A valve cabinet on a lifting arm needs its top closed. Back and sides are one folded 2 mm steel sheet, 346 mm apart inside, with 2 mm inside bend radii; the front edge is 128 mm from the cabinet's back. Three lines leave upwards through cable glands. Measured from the middle and from the back, an 18 mm vacuum hose comes straight up from its valve at 130 mm left and 35 mm deep (M25 gland). An 18 mm loom (M25) must pass a relay that fills 94 mm left to 30 mm right, 70 mm deep. The 6 mm lead of a warning light (M12) passes a battery unit from 44 to 152 mm right, 80 mm deep. A frame for the lid begins 123 mm from the back. The hall is dusty; 30 a year.

It carries only hoses, so it can be as thin as the walls: 2 mm DC01, laser-cut flat and welded in flush, with no folds of its own.

The plate is 346 mm wide and 126 mm deep, from the back sheet's inner face to the front edge. Its two rear corners have the 2 mm radius of the bends that they sit in.

Each hole is half a millimetre over its gland's thread. The hose's, 25.5 mm, is right above its valve, so the hose runs straight. The loom's, also 25.5 mm, is 40 mm left and 100 mm deep, where 18 mm of loom passes 21 mm in front of the relay. The light's, 12.5 mm, is 115 mm right and 104 mm deep, clear of the battery unit. All three leave room for the gland nuts behind the lid's frame.

The model, in FreeCAD:

```python
"""Cabinet roof, upside down: x runs to the right, y forward from the cabinet's back, and z down from the roof's top face."""

import FreeCAD as App
import Part
from FreeCAD import Vector

SHEET = 2
CABINET = (350, 400, 128)
MOUNT_T = 8
PORT_Z = 25
VALVE_Z = SHEET + MOUNT_T
PORT_PLANE, LEAD_PLANE = VALVE_Z + PORT_Z, 104
ROOF_GLANDS = {"vacuum": (-130, PORT_PLANE, 25), "loom": (-40, 100, 25), "beacon": (115, LEAD_PLANE, 12)}  # across, deep, thread


def plain_plate(points, thickness, holes=()):
    """A laser-cut plate through points (x, y), with round holes (diameter, places); a third number rounds that corner."""
    corners = [Vector(p[0], p[1], 0) for p in points]
    plate = Part.Face(Part.makePolygon(corners + corners[:1])).extrude(Vector(0, 0, thickness))
    for p in points:
        if len(p) > 2:
            middle = Vector(p[0], p[1], thickness / 2)
            plate = plate.makeFillet(p[2], [e for e in plate.Edges if e.CenterOfMass.distanceToPoint(middle) < 1e-4])
    for d, places in holes:
        for x, y in places:
            plate = plate.cut(Part.makeCylinder(d / 2, thickness + 2, Vector(x, y, -1)))
    return plate


size = CABINET
t = SHEET
holes = [(thread + 0.5, [(x, z)]) for x, z, thread in ROOF_GLANDS.values()]

w, _, d = size

result = plain_plate([(t - w / 2, t, t), (w / 2 - t, t, t), (w / 2 - t, d), (t - w / 2, d)], t, holes)
Part.show(result)
```
